- Design the first fixed blade row of a turbomolecular pump. It catches gas thrown down and sideways by the rotor and passes it on downward.
- The rotor is one piece, so the row has to enter from the side, as two equal halves: 800 halves a year.
- Heights count from the underside of the row's rim.
- The rim rests on a ring face of 246 to 257.9 mm diameter. A second ring presses on it from above, with a 258 mm recess 13.5 mm deep: its roof meets the rim 12 mm above the datum, and its skirt laps 1.5 mm down round the ring below.
- Rotor: 128 mm waist inside the row. Blades 244 mm across end 1.1 mm below the datum and start again at 13.1 mm. Keep 1 mm clear of everything that turns.
- It runs at 30,000 rpm, clockwise from above; its blades rise in the direction of motion.
- Vacuum, with a 100 °C bake. An air inrush may put 60 mbar across the row.

Two half rings close round the waist, each with 13 blades that rise against the rotor's motion. I mill them from 6061-T6 plate.

- **Blades:** they run from 68 to 123 mm radius and flatten from about 47° to 26°. Seen from above, 3.2 mm of light remains between neighbours. Each face can then be reached from the top or the bottom with a 3 mm cutter, without undercuts.
- **Edges:** upright lands of 0.5 mm replace feather edges, which would bend in handling.
- **Height:** 12 mm leaves 1.1 mm to the rotor on both sides. The 130.4 mm bore leaves 1.2 mm round the waist.
- **Rim:** 5.8 mm wide and full height, so it can be clamped. The cut between the halves falls between two blades.
- **Inrush:** 60 mbar on 171 cm² is 103 N a half, or 8 N a blade. Acting 26 mm from the rim, on a section 26.7 mm wide and 1.57 mm thick, that gives 8 × 26 / 11 mm³ = 19 MPa.

CAD program (build123d, mm):

```python
"""Upper stator."""

import math
from collections import namedtuple
from build123d import *

TIP_R = 122
WAIST_R = 64
BLADE_T = 2.6
BLADE_LAND = 0.5  # a flat-lying blade ends in an upright land at both edges
Row = namedtuple("Row", "high blades root_r slot thick waist land", defaults=(2, (BLADE_T, BLADE_T), WAIST_R, BLADE_LAND))
UPPER_STATOR = Row(12, 26, 68, 3.2)
BORE_R = TIP_R + 1
LAND_R = 129
WAIST_GAP, STATOR_OUT_R, SPLIT = 1.2, LAND_R - 0.2, 0.1


def blade_reach(row, r):
    """How far a blade leans to each side of its middle at this radius."""
    return r * math.tan(math.pi / row.blades) - (row.slot + BLADE_T) / 2


def blade(row, lean):
    """One twisted blade along +x, standing on z = 0; it rises toward +y if lean is 1, and falls if it is -1."""
    with BuildPart(mode=Mode.PRIVATE) as one:
        for r, thick in zip((row.root_r - 1.5, BORE_R + 1), row.thick):
            reach, half = blade_reach(row, r), thick / 2
            foot = [*([(reach + half, row.land)] if row.land else []), (reach + half, 0), (reach - half, 0)]
            with BuildSketch(Plane.YZ.offset(r)):
                Polygon(*((-lean * y, z) for y, z in foot), *((lean * y, row.high - z) for y, z in foot), align=None)
        loft(ruled=True)
    return one.part


def half_ring(row):
    with BuildSketch(mode=Mode.PRIVATE) as ring:
        Circle(STATOR_OUT_R)
        Circle(row.waist + WAIST_GAP, mode=Mode.SUBTRACT)
        split(bisect_by=Plane.ZX.offset(SPLIT))
    return ring.sketch


row = UPPER_STATOR

one = blade(row, 1)
with BuildPart() as stator:
    extrude(half_ring(row), row.high)
    with BuildSketch():
        Circle(BORE_R)
        Circle(row.root_r, mode=Mode.SUBTRACT)
    extrude(amount=row.high, mode=Mode.SUBTRACT)
    with PolarLocations(0, row.blades // 2, 180 / row.blades, 180):
        add(one)

result = stator.part
```
